A cooling unit on a farm implement needs a floor that carries its machinery, 217 kg, in wet and dust; 40 a year. From its centre (x across, y forward, mm) it stands on M10 rubber mounts at (±420, −370) and (±420, 325). The mounts' bolts come up from below once the unit is closed, when nobody can hold a nut inside. M8 screws, reached only from above, hold the compressor at (130 ± 110, −220 ± 110), pump (−200 ± 50, 165 ± 90), tank (−210 ± 180, −190 ± 100), evaporator (140, 135 ± 72), controller (130 ± 145, 290), condenser (355, 0 and ±280) and bypass valve (170 ± 45, −10). M6 earth screws go at (−90, 330), (−370, 370), (−370, 270), (350, 350) and (−290, 310). The casing, 1032 × 836 inside and about 145 kg with its fan, drops over the floor and is fixed by M5 screws through front and back at x = 0 and ±300, 45 mm above the floor's underside.

The machinery's screws come from above, so the floor itself must hold their threads. Plate of 8 mm gives M8 one diameter of thread, and no nut has to be held underneath. I use S235, laser-cut, tapped, folded and powder-coated. The threads are plugged for coating, and the plate stays bare round the five earth screws, so that their leads make contact.

Flat, such a plate would sag about 3.5 mm with the 217 kg at mid-span between the mounts. Four edges folded up to 70 mm hold it all round. They themselves sag only about 0.1 mm, at about 26 MPa and 1 g, with the casing's 145 kg on them as well. Between them the plate still sags about 0.7 mm with the machinery spread over it, at about 10 MPa. S235 yields at 235 MPa. The front and back edges also take the casing's six M5 threads, 45 mm up.

Outside it measures 1030 × 835 mm, which leaves the casing 1 mm at each side and 0.5 mm at front and back to slide over. The folds have a 12 mm inner radius, and the corners are notched so that each edge bends freely. They stay open, and water runs out there. The mounts' bolts get 11 mm clearance holes, and an M10 nut is welded over each on top, before coating.

The model, in CadQuery:

```python
"""Chiller base."""

import cadquery as cq

CHILLER_FEET = [(x, y) for x in (-420, 420) for y in (1135, 1830)]
CHILL_W = 1040
CHILL_D = 840
CHILL_Y = 1505
CHILL_T = 2
PAN_T, PAN_R, PAN_H, PAN_PLAY = 8, 12, 70, 0.5
PAN_SCREWS, PAN_SCREW_Z = (-300, 0, 300), 45
CHILLER_EARTH = (-90, 330)
CHILL_BONDS = {"Chiller front": ((-450, 150), (-370, 370)), "Chiller wall": ((330, 150), (-370, 270)),
               "Chiller panel": ((350, 150), (350, 350)), "Service hatch": ((-300, 200), (-290, 310))}
COMPRESSOR_AT, PUMP_AT, TANK_AT, EXCHANGER_AT, CONDENSER_AT, STARTER_AT = (130, -220), (-200, 165), (-210, -190), (140, 135), (430, 0), (130, 290)
COMPRESSOR_FEET = [(x, y) for x in (-110, 110) for y in (-110, 110)]
PUMP_FEET = [(x, y) for x in (-50, 50) for y in (-90, 90)]
TANK_FEET = [(x, y) for x in (-180, 180) for y in (-100, 100)]
EXCHANGER_FEET, STARTER_FEET = [(0, -72), (0, 72)], [(-145, 0), (145, 0)]
CONDENSER_FEET = [(-75, y) for y in (-280, 0, 280)]
BYPASS_AT = (170, -10)
BYPASS_FEET = [(-45, 0), (45, 0)]
CLEAR = {3: 3.4, 4: 4.5, 5: 5.5, 6: 6.6, 8: 9, 10: 11, 12: 13.5, 16: 17.5, 20: 22}


def channel(plane, w, h, t, r):
    """A folded U, open toward +y, with the middle of its back at the origin."""
    x, bend = w / 2, r + t
    return (
        cq.Workplane(plane)
        .moveTo(-x, h)
        .lineTo(-x, bend)
        .tangentArcPoint((-x + bend, 0), relative=False)
        .lineTo(x - bend, 0)
        .tangentArcPoint((x, bend), relative=False)
        .lineTo(x, h)
        .lineTo(x - t, h)
        .lineTo(x - t, bend)
        .tangentArcPoint((x - bend, t), relative=False)
        .lineTo(-x + bend, t)
        .tangentArcPoint((-x + t, bend), relative=False)
        .lineTo(-x + t, h)
        .close()
    )


def shifted(spots, offsets):
    return [(x + u, y + v) for x, y in spots for u, v in offsets]


def pan(w, length, h, t, r):
    """A sheet with four flanges up, its corners notched."""
    sides = channel("XZ", w, h, t, r).extrude(length / 2 - t - r, both=True)
    ends = channel("YZ", length, h, t, r).extrude(w / 2 - t - r, both=True)
    return sides.union(ends)


CHILL_FEET = shifted(CHILLER_FEET, [(0, -CHILL_Y)])
CHILL_UNIT_FEET = [spot for at, feet in [(PUMP_AT, PUMP_FEET), (TANK_AT, TANK_FEET), (EXCHANGER_AT, EXCHANGER_FEET), (STARTER_AT, STARTER_FEET),
                                         (CONDENSER_AT, CONDENSER_FEET), (BYPASS_AT, BYPASS_FEET)] for spot in shifted([at], feet)]
MOUNTS, BASE_EARTHS = shifted([COMPRESSOR_AT], COMPRESSOR_FEET), [CHILLER_EARTH, *[screw for _, screw in CHILL_BONDS.values()]]


def make_chiller_base():
    length = CHILL_D - 2 * (CHILL_T + PAN_PLAY)
    floor = cq.Workplane("XY", origin=(0, 0, PAN_T))
    front = cq.Workplane("XZ", origin=(0, -length / 2, 0))
    return (
        pan(CHILL_W - 10, length, PAN_H, PAN_T, PAN_R)
        .copyWorkplane(floor)
        .pushPoints(CHILL_FEET)
        .hole(CLEAR[10], PAN_T)
        .copyWorkplane(floor)
        .pushPoints(CHILL_UNIT_FEET + MOUNTS)
        .hole(8, PAN_T)
        .copyWorkplane(floor)
        .pushPoints(BASE_EARTHS)
        .hole(6, PAN_T)
        .copyWorkplane(front)
        .pushPoints([(x, PAN_SCREW_Z) for x in PAN_SCREWS])
        .hole(5, length)
    )


result = make_chiller_base()
```
